An encoder under a testing machine's deck reads the ball screw, whose lead is 5 mm. The encoder rides on the screw's lower end; your bracket only keeps its case from turning and holds its cable.

Datums are the screw's axis and the deck's underside. The encoder's spring tether screws up against a face 65 mm below the deck, with two M4 screws 28 mm in front of and behind the axis. Its 15 mm hub rises 12 mm above that face, with a set screw 8 mm up that is reached from the right. The deck has two M6 studs with 7.5 mm weld flanges, 97 mm behind the axis and 14 mm to each side.

A pulley turns above: its hub ends 50 mm below the deck, and a ring of 136 mm diameter carries screws that end at 40.5 mm. The belt leaves to the right. Tie the cable below it, 92 mm right of the axis and 38 mm behind. Steps of 0.01 mm must be shown. Build 200 yearly.

If the case turns, the machine reads travel that did not happen: 0.1 mm at the tether's 28 mm radius shows as 0.1/(2 pi x 28) x 5 = 0.003 mm. The bracket is therefore 3 mm S235, 50 mm wide, though the forces are small. It is laser-cut and folded twice into a Z, then zinc-plated.

The lower leg passes under the pulley. The upright stands 77 mm behind the axis, 9 mm clear of the 136 mm ring. The upper leg lies against the deck, with 8 mm holes that clear the studs' weld flanges.

A 22 mm window leaves 3.5 mm round the encoder's hub. The hub's set screw sits 5 mm above the sheet, open to a key from the right. The tether's two M4 threads are cut straight into the sheet.

A tongue 16 mm wide reaches 102 mm to the right, below the belt. Two notches near its end keep the cable tie in place.

The part in OpenSCAD (millimetres):

```openscad
// Encoder bracket. The origin lies on the screw's axis, in the face that the tether
// screws up against, 65 below the deck; x points right, y to the rear and z up.
// BASE_Z, UNDER_DECK and ENCODER_Z are heights above the floor.

$fn = 96;

eps = 0.01;
SIDES = [-1, 1];
BASE_Z = 55;
BASE_H = 210;
STUD_HOLE = 8;
UNDER_DECK = BASE_Z + BASE_H;
ENCODER_Z = 200;
ENCODER_BRACKET_T = 3;
ENCODER_NOSE = 36;
ENCODER_REACH = 80;
ENCODER_FOOT = 28;
ENCODER_WINDOW = 22;
TETHER_SCREWS = [for (s = SIDES) [0, s * 28]];
ENCODER_STUDS = [for (s = SIDES) [s * 14, ENCODER_REACH + 17]];
ENCODER_BRACKET_W = 50;
TONGUE_L = 102;  // a tongue leads the cable under the belt
TONGUE_W = 16;
TONGUE_TIE = [92, 38];

top = UNDER_DECK - ENCODER_BRACKET_T - ENCODER_Z;

// Points of an arc about a middle, from one angle to another.
function arc(middle, r, from, to, steps = 24) =
    [for (i = [0 : steps]) let (a = from + (to - from) * i / steps)
        middle + r * [cos(a), sin(a)]];

// The section of the folded sheet; bends have an inside radius of t.
module folded(t) {
    low_bend = [ENCODER_REACH - 2 * t, 2 * t];
    high_bend = [ENCODER_REACH + t, top - t];
    foot_end = ENCODER_REACH + ENCODER_FOOT;
    polygon(concat(
        [[-ENCODER_NOSE, 0]],
        arc(low_bend, 2 * t, -90, 0),
        arc(high_bend, t, 180, 90),
        [[foot_end, top], [foot_end, top + t]],
        arc(high_bend, 2 * t, 90, 180),
        arc(low_bend, t, 0, -90),
        [[-ENCODER_NOSE, t]]
    ));
}

module slot(length, width) {
    hull()
        for (s = SIDES)
            translate([0, s * (length - width) / 2])
                circle(d = width);
}

module tongue() {
    difference() {
        translate([0, TONGUE_TIE[1] - TONGUE_W / 2])
            offset(r = 3) offset(delta = -3)
                square([TONGUE_L, TONGUE_W]);
        // notches for a tie
        for (s = SIDES)
            translate(TONGUE_TIE + [0, s * TONGUE_W / 2])
                slot(8, 6);
    }
}

module holes(places, z, d, depth) {
    for (p = places)
        translate([p[0], p[1], z - eps])
            cylinder(d = d, h = depth + 2 * eps);
}

difference() {
    union() {
        rotate([90, 0, 90])
            linear_extrude(ENCODER_BRACKET_W, center = true)
                folded(ENCODER_BRACKET_T);
        linear_extrude(ENCODER_BRACKET_T)
            tongue();
    }
    holes([[0, 0]], 0, ENCODER_WINDOW, ENCODER_BRACKET_T);
    holes(TETHER_SCREWS, 0, 4, ENCODER_BRACKET_T);  // M4
    holes(ENCODER_STUDS, top, STUD_HOLE, ENCODER_BRACKET_T);
}
```
